Children pick the toy robot up by a bar behind its head, and a safety test pulls that bar straight back with 90 N.

Measured from the floor under the axle, x forward, y left, z up:

- Two round sockets in the head open backward. Their floors are at x −41, y ±24.3, z 108.3, where they are 7.3 mm across; they widen by 0.6 degrees a side.
- Each floor is 1.6 mm thick and takes a 2.3 × 8 mm screw, driven backward from inside the head.
- The head slopes away behind the sockets and reaches x −58.5 at z 94. Fingers must get round the bar.
- Nothing may reach further back than x −80.
- No sharp edges or open ends.
- 100,000 a year.

The bar is a 7 mm ABS round in five straight runs. Two legs leave the sockets straight back, then the bar closes in and rises to a middle run at x −65.5, z 113.6, clear of the sloping head. Its back is at x −69.

Taken as a beam resting freely on its roots, the worst moment is 90 × 48.6/4 = 1,090 N mm. The cored middle has a section modulus of about 31 mm³, so the stress is 35 MPa, against some 40 at yield. The sockets hold the legs square, which lowers it.

A solid 7 mm bar would sink and cool slowly, so three slots core it from below. They stop 1.2 mm above the middle and leave the top smooth. Their mouths, where the fingers curl under, are rounded to 0.3 mm; left bare, they would be edges of about 68 degrees, which miss the need for no sharp edges. Each leg has a 1.8 mm pilot, 8 mm deep, in which the screw gets 6.4 mm of thread. The corners are rounded to 7 mm, each with a shallow ring groove, placed clear of the slots so that it doesn't cut through their rounded mouths.

The part in CadQuery (millimetres):

```python
"""Handle."""

from math import hypot, radians, sin, tan
import cadquery as cq

BORE_DRAFT = 0.6
PILOT = 1.8
SIDES = (1, -1)  # left, right
HANDLE_D, HANDLE_BEND, HANDLE_GROOVES = 7, 7, (0.4, 0.38, 0.62, 0.6)  # the grooves' places along their bends, clear of the slots
HANDLE_PATH = [(-41, 24.3, 108.3), (-53, 24.3, 108.3), (-65.5, 13.5, 113.6)]  # root, first corner, second corner
PILOT_DEPTH = 8


def handle_corners():
    return [cq.Vector(*p) for p in HANDLE_PATH] + [cq.Vector(x, -y, z) for x, y, z in HANDLE_PATH[::-1]]


def bend_at(before, corner, after):
    """The arc that rounds a corner of the path."""
    back, on = (before - corner).normalized(), (after - corner).normalized()
    half = back.getAngle(on) / 2
    reach = HANDLE_BEND / tan(half)
    middle = corner + (back + on).normalized() * (HANDLE_BEND / sin(half) - HANDLE_BEND)
    return cq.Edge.makeThreePointArc(corner + back * reach, middle, corner + on * reach)


corners = handle_corners()
runs = list(zip(corners, corners[1:]))
bends = [bend_at(*three) for three in zip(corners, corners[1:], corners[2:])]

edges = []
start = corners[0]
for bend in bends:
    edges += [cq.Edge.makeLine(start, bend.startPoint()), bend]
    start = bend.endPoint()
edges.append(cq.Edge.makeLine(start, corners[-1]))
path = cq.Wire.assembleEdges(edges)

handle = (
    cq.Workplane(cq.Plane(origin=corners[0], xDir=(0, 0, 1), normal=(1, 0, 0)))
    .circle(HANDLE_D / 2)
    .sweep(path)
)

for a, b in runs[1:4]:  # cored from below
    way, middle = (b - a).normalized(), (a + b) * 0.5
    slot = (
        cq.Workplane(cq.Plane(origin=middle + cq.Vector(0, 0, 6), xDir=(way.x, way.y, 0), normal=(0, 0, -1)))
        .slot2D(hypot((b - a).x, (b - a).y) - 3, 2.2)
        .extrude(14, taper=-2)
    )
    roof = (
        cq.Workplane(cq.Plane(origin=middle + cq.Vector(0, 0, 1.2), xDir=way, normal=cq.Vector(0, 0, 1) - way * way.z))
        .rect(60, 60)
        .extrude(20)
    )
    handle = handle.cut(slot.cut(roof))

upward = (corners[2] - corners[1]).cross(corners[3] - corners[2]).normalized()  # square to the plane of the cored runs
handle = (
    handle.faces("%PLANE or %CONE")
    .edges()
    .filter(lambda edge: (edge.positionAt(0.5) - corners[1]).dot(upward) < -2)
    .fillet(0.3)  # the slots' mouths, where fingers curl under
)

for bend, along in zip(bends, HANDLE_GROOVES):  # a ring groove in each
    ring = cq.Solid.makeTorus(HANDLE_D / 2 + 0.1, 0.4, bend.positionAt(along), bend.tangentAt(along))
    handle = handle.cut(cq.Workplane(obj=ring))

x, y, z = HANDLE_PATH[0]
for s in SIDES:
    pilot = cq.Solid.makeCone(
        PILOT / 2,
        PILOT / 2 - PILOT_DEPTH * tan(radians(BORE_DRAFT)),
        PILOT_DEPTH,
        cq.Vector(x, s * y, z),
        cq.Vector(-1, 0, 0),
    )
    handle = handle.cut(cq.Workplane(obj=pilot))

result = handle
```
